A worm drive swings on this post by hand, in and out of mesh. For each bake at 150 °C the drive is lifted off upward, while the post stays in its bracket. Heights are from the bracket's top.

- The bracket is aluminium, 17.5 mm thick. It is bored 16 mm, and 20 mm over its lowest 1.5 mm. Nothing may stand out below.
- The drive has two brass bushes of 15.00 mm bore, which reach from 0 to 51 mm. In use it must not ride up.
- The worm's shaft, waisted to 10 mm, crosses at 23.5 mm. Its axis passes 12.8 mm from the post's.
- Play at the post shifts the worm along a wheel of 101.6 mm pitch radius. It may cost 0.02°.

A person may lean with 250 N on the drive's far end, 306 mm from the post, without damage. We need 60 a year.

Leaning sets the strength: 250 N × 0.306 m = 76.5 N m at the post's root. On a journal of 14.97 mm that is 32 × 76,500 / (π × 14.97³) = 232 MPa. 17-4PH yields at 725 MPa, and needs no plating. A thicker journal won't fit: at 15 mm the waisted shaft passes with 0.3 mm to spare, and at 16 mm they would touch.

The journal is ground 0.03 mm under the bushes' bore. At the wheel that play is 0.03 / 101.6 rad = 0.017°.

The foot is 16.04 mm and is pressed in from below up to a collar, which fits the bracket's recess. In a bake the aluminium outgrows it by about 0.024 mm, so the press holds. A short cone leads from foot to journal.

A circlip groove starts 0.15 mm above the upper bush. It keeps the drive down, yet one clip frees it. Journal, foot, collar and groove are turned in one chucking.

CAD program (build123d, mm):

```python
"""Pivot post. The bracket's top lies on z = 0; the post is pressed in up to its collar."""

from collections import namedtuple
from build123d import *

Bush = namedtuple("Bush", "bore d length flange_d flange_t")  # a flanged plain bearing; d and length are its shank's
EDGE = 0.5  # chamfer of edges and lead-ins
BRACKET_T = 17.5
PIVOT_D = 15
POST_FOOT_D, POST_PRESS = 16, 0.04  # pressed through the bracket from below, and still tight in a bake
POST_COLLAR_D = 19
POST_COLLAR_T = 1.5
POST_PLAY, CLIP_PLAY = 0.03, 0.15  # ground off its journal; from the upper bush to the circlip's groove
POST_END = 1.2
CLIP_GROOVE_D, CLIP_GROOVE_W = 14.3, 1.1  # DIN 471
UPPER_BUSH = Bush(PIVOT_D, 17, 5, 24, 2.5)
BLOCK_TOP_H = 66


def half_section(*points):
    """The sketch of a turned piece through points (radius, z)."""
    with BuildSketch(Plane.XZ) as section:
        with BuildLine():
            Polyline(*points, close=True)
        make_face()
    return section.sketch


collar, foot, journal = POST_COLLAR_D / 2, (POST_FOOT_D + POST_PRESS) / 2, (PIVOT_D - POST_PLAY) / 2
seat, groove = POST_COLLAR_T - BRACKET_T, BLOCK_TOP_H - BRACKET_T + UPPER_BUSH.flange_t + CLIP_PLAY
top = groove + CLIP_GROOVE_W + POST_END
with BuildPart() as post:
    revolve(half_section((0, -BRACKET_T), (collar, -BRACKET_T), (collar, seat), (foot, seat), (foot, -2 * EDGE), (journal, 0),
                         (journal, groove), (CLIP_GROOVE_D / 2, groove), (CLIP_GROOVE_D / 2, groove + CLIP_GROOVE_W),
                         (journal, groove + CLIP_GROOVE_W), (journal, top - EDGE), (journal - EDGE, top), (0, top)), Axis.Z)

result = post.part
```
